- Closes the motor pod of a crop-spraying drone from below and cools the motor controller inside. Datum: rotor axis and the pod's flat underside.
- Pod: 72 mm outside, 59 mm opening, four M2.5 threads at 32.7 mm radius, 45° off the arm.
- Controller: potted disc, 56 mm across, bonded to the lid level with the underside. Toward the arm it has an open bay, 11 mm wide, starting 17 mm from the axis, where water can collect.
- Heat: about 15 W in hover, in roughly 8 m/s of propeller wash.
- On some pods a spray lance hangs below: 37 mm flange, two 3.4 mm holes 14.5 mm either side of the axis, across the arm.
- Wet with chemicals, hosed down.
- Yearly need: 1,200.

Heat decides the shape. The underside is cut into 2 mm fins, 7 mm high with 3 mm gaps, below a 3 mm floor. Twelve slots add about 86 cm² of fin side to the 41 cm² disc. At an assumed 40 W/m²K, 15 W then gives a rise of about 30 K, to be tested.

A 10 mm land stays solid across the middle. It takes two blind M3 threads for the lance, which stop short of the controller's face. One lid therefore serves every pod.

A ring 1 mm high and 58.9 mm outside centres the lid in the opening, and its 56.3 mm inside centres the controller for bonding. The fins are cut away round the four screws so that their heads reach the floor. A 2 mm drain opens from one slot into the controller's bay.

6061-T6 conducts well and anodises against the chemicals. Milling needs no tool at this number.

The part in FreeCAD (millimetres):

```python
"""Pod lid. The controller's heat sink, which closes the pod from below.

The rotor axis is z, and the pod's flat underside lies at z = -1; the arm is toward -x.
"""

import math

import FreeCAD as App
import Part
from FreeCAD import Vector

M25_CLEAR = 2.9
POD_D, POD_Z = 72, (-1, 15)
CAVITY_D = 59
LID_T, LID_SPIGOT, LID_BOTTOM, LID_SCREW_R = 3, 1, -11, 32.7
LID_GAP, LID_PITCH, LID_PAD, LID_COUNT = 3, 5, 10, 6
LID_DRAIN = 2
ESC_D = 56
MOUNT_SCREW_Y = 14.5


def polar(radius, angle):
    return radius * math.cos(math.radians(angle)), radius * math.sin(math.radians(angle))


def turned(*points):
    """A round piece about z from its half section, as (diameter, z)."""
    corners = [Vector(d / 2, 0, z) for d, z in points]
    section = Part.Face(Part.makePolygon(corners + corners[:1]))
    return section.revolve(Vector(0, 0, 0), Vector(0, 0, 1), 360)


TAP_DRILL = {2.5: 2.05, 3: 2.5, 4: 3.3}


def tapped(size, thread, depth):
    """The room of a blind tapped hole that goes down from z = 0."""
    core = TAP_DRILL[size]
    return turned((0, 0), (size, 0), (size, -thread), (core, -thread), (core, -depth), (0, -depth - 0.3 * core))


LID_HOLES = [polar(LID_SCREW_R, a) for a in (45, 135, 225, 315)]
LID_SLOTS = [s * (LID_PAD / 2 + LID_GAP / 2 + k * LID_PITCH) for s in (1, -1) for k in range(LID_COUNT)]
LID_SINK_D, LID_SPIGOT_D, LID_WELL_D, LID_EDGE = 7, CAVITY_D - 0.1, ESC_D + 0.3, 4
LID_DRAIN_AT = (sorted(LID_SLOTS)[2], 0)
MOUNT_HOLES = [(0, s * MOUNT_SCREW_Y) for s in (1, -1)]

top, root = POD_Z[0], POD_Z[0] - LID_T
lid = turned((0, LID_BOTTOM), (POD_D - 2 * LID_EDGE, LID_BOTTOM), (POD_D, LID_BOTTOM + LID_EDGE), (POD_D, top), (LID_SPIGOT_D, top), (LID_SPIGOT_D, top + LID_SPIGOT),
             (LID_WELL_D, top + LID_SPIGOT), (LID_WELL_D, top), (0, top))
lid = lid.cut(Part.makeCylinder(LID_DRAIN / 2, LID_T, Vector(*LID_DRAIN_AT, root)))

fin_height = root - LID_BOTTOM
slots = [Part.makeBox(LID_GAP, POD_D + 2, fin_height, Vector(x - LID_GAP / 2, -(POD_D + 2) / 2, LID_BOTTOM))
         for x in LID_SLOTS]
sinks = [Part.makeCylinder(LID_SINK_D / 2, fin_height, Vector(x, y, LID_BOTTOM)) for x, y in LID_HOLES]
lid = lid.cut(slots).cut(sinks)

lid = lid.cut([Part.makeCylinder(M25_CLEAR / 2, LID_T, Vector(x, y, root)) for x, y in LID_HOLES])

for x, y in MOUNT_HOLES:
    place = App.Placement(Vector(x, y, LID_BOTTOM), App.Rotation(Vector(1, 0, 0), 180))
    lid = lid.cut(tapped(3, 7, 8.5).transformed(place.toMatrix()))

result = lid.removeSplitter()
Part.show(result)
```
